A control cabinet's computer has to sit in front of its own power supply and battery, to save plate area. This part carries it. 150 a year.

- Datum: the part's middle on the upright mounting plate; x right, y up, z out.
- Plate: M5 threads at (±85, ±191).
- Behind the computer: supply and battery within x −95 to 81, y −118 to 108, up to 68 mm high. They need air from below, without a fan.
- Computer: 200 × 302 mm, 70 deep, 3 kg, middle at (13.5, −3), back at z 100. It is held by M3 standoffs at (98.3, 130.7), (75.5, −26.8), (−56.6, 130.7), (−56.6, −26.8), (−54.5, −136), (−54.5, −50), (89.5, −136) and (89.5, −50).
- Leads: mains from below at x −90; computer power to the front, left of the computer's top corner.
- An M6 earth stud on the right.
- Limits: x −148 and 217, y −219.

The base is a box without a back, 256 × 358 × 100 mm, folded from one 1.5 mm sheet. Its upper and lower walls end in 20 mm feet with the four plate screws. The side walls stop 0.5 mm short of the plate, so only the feet bear.

- **Height:** 30 mm stays free over the battery's terminals.
- **Load:** base and computer weigh about 5.5 kg. Even if it all sat 135 mm out, the upper screws would share 54 N × 135 / 382 = 19 N of pull.
- **Air:** 90 square holes of 5.5 mm in the lower wall and 90 in the upper one, 27 cm² each, let warm air rise through.
- **Computer:** eight M3 threads in the face take the standoffs, which clamp the computer's case as well.
- **Leads:** two 24 mm holes for rubber grommets, one in the lower wall and one in the face beside the computer.
- **Finish:** nickel plated after cutting. That covers the edges of all the vents and still conducts at the earth stud.

The model, in FreeCAD:

```python
"""Computer base."""

import math
import FreeCAD as App
import Part
from FreeCAD import Vector

CASE_SHEET = 1.5
STUD_D = 6
BASE_SIZE = (256, 358, 100)
BASE_FLANGE = 20
BASE_SCREWS = [(x, y) for x in (-85, 85) for y in (-191, 191)]
GROMMET_AT, GROMMET_HOLE, BASE_EARTH = (-110, 159), 24, (-99, 55)
FEED_GROMMET = (-90, 30)  # in the base's lower wall
COMPUTER_AT = (13.5, -3)
VENT = 5.5
VENT_PITCH = 8
BOARD_X = 10
MAINBOARD_Y = 55
MAINBOARD = (170, 170)
CARD_Y = -90
ITX_HOLES = [(10.16, 6.35), (33.02, 163.83), (165.1, 6.35), (165.1, 163.83)]  # mini-ITX: C, F, H and J, from the ports' edge and the slot's
MAINBOARD_STUDS = [(MAINBOARD[0] / 2 - x, MAINBOARD[1] / 2 - y) for x, y in ITX_HOLES]
CARD_STUDS = [(x, y) for x in (-78, 66) for y in (-43, 43)]
CLEAR = {3: 3.4, 4: 4.5, 5: 5.5, 6: 6.6, 8: 9, 10: 11}  # ISO 273


def across(along, p, at):
    """The point p of the plane that lies across the axis, at the given place along it."""
    x, y = p
    return {"x": Vector(at, x, y), "y": Vector(x, at, y), "z": Vector(x, y, at)}[along]


def about(size, middle=0):
    return middle - size / 2, middle + size / 2


def grid(nx, dx, ny=1, dy=0, at=(0, 0)):
    return [(at[0] + (i - (nx - 1) / 2) * dx, at[1] + (j - (ny - 1) / 2) * dy) for i in range(nx) for j in range(ny)]


def shifted(points, by):
    return [(p[0] + by[0], p[1] + by[1]) for p in points]


def holes(d, span, at, along="z"):
    axis = across(along, (0, 0), 1)
    return [Part.makeCylinder(d / 2, span[1] - span[0], across(along, p, span[0]), axis) for p in at]


def prism(points, span, along, radii):
    """An extruded outline; radii round its corners, one for each point."""
    corners = [across(along, p, span[0]) for p in points]
    bends = []
    for before, p, after, r in zip(corners[-1:] + corners, corners, corners[1:] + corners[:1], radii):
        u, v = (before - p).normalize(), (after - p).normalize()
        half = u.getAngle(v) / 2
        setback = r / math.tan(half)
        middle = p + (u + v).normalize() * (r / math.sin(half) - r)
        bends.append((p + u * setback, middle, p + v * setback))
    edges = []
    for last, (start, middle, end), r in zip(bends[-1:] + bends, bends, radii):
        edges.append(Part.makeLine(last[2], start))
        if r:
            edges.append(Part.Arc(start, middle, end).toShape())
    return Part.Face(Part.Wire(edges)).extrude(across(along, (0, 0), span[1] - span[0]))


def folded(points, t, span, along, side=1):
    """Bent sheet: one face follows the points, and the metal lies to their left (side -1: right). Inside radius t."""
    face = [Vector(x, y, 0) for x, y in points]
    ways = [(b - a).normalize() for a, b in zip(face, face[1:])]
    normals = [Vector(-w.y, w.x, 0) * side for w in ways]
    mitres = [normals[0], *((a + b) * (1 / (1 + a.dot(b))) for a, b in zip(normals, normals[1:])), normals[-1]]
    other = [p + m * t for p, m in zip(face, mitres)]
    outside = [a.cross(b).z * side > 0 for a, b in zip(ways, ways[1:])]
    radii = [0, *(t + t * o for o in outside), 0, 0, *(t + t * (not o) for o in outside[::-1]), 0]
    return prism([(p.x, p.y) for p in face + other[::-1]], span, along, radii)


def channel(w, back, tips, t, span, along):
    """A U of sheet, w wide outside, with the outside of its back and its tips at the given heights."""
    return folded([(-w / 2, tips), (-w / 2, back), (w / 2, back), (w / 2, tips)], t, span, along, 1 if tips > back else -1)


def hat(brim, crown, h, t, span, along):
    """A hat of sheet on its brim: widths and height outside."""
    a, b = brim / 2, crown / 2
    return folded([(a, t), (b, t), (b, h), (-b, h), (-b, t), (-a, t)], t, span, along)


COMPUTER_STUDS = shifted(MAINBOARD_STUDS, (BOARD_X, MAINBOARD_Y)) + shifted(CARD_STUDS, (BOARD_X, CARD_Y))

w, h, d = BASE_SIZE
face = (d - CASE_SHEET, d)
base = hat(h + 2 * BASE_FLANGE, h, d, CASE_SHEET, about(w - 4 * CASE_SHEET), "x")
base = base.fuse(channel(w, d, 0.5, CASE_SHEET, about(h - 4 * CASE_SHEET), "y")).removeSplitter()

cuts = holes(CLEAR[5], (0, CASE_SHEET), BASE_SCREWS)
cuts += holes(3, face, shifted(COMPUTER_STUDS, COMPUTER_AT))
cuts += holes(GROMMET_HOLE, face, [GROMMET_AT])
cuts += holes(GROMMET_HOLE, (-h / 2, CASE_SHEET - h / 2), [FEED_GROMMET], "y")
cuts += holes(STUD_D, (w / 2 - CASE_SHEET, w / 2), [BASE_EARTH], "x")
# the vents go through both end walls
for x, z in grid(15, VENT_PITCH, 6, VENT_PITCH, (0, d / 2 - 6)):
    cuts.append(Part.makeBox(VENT, h + 2, VENT, Vector(x - VENT / 2, -h / 2 - 1, z - VENT / 2)))

result = base.cut(cuts)
Part.show(result)
```
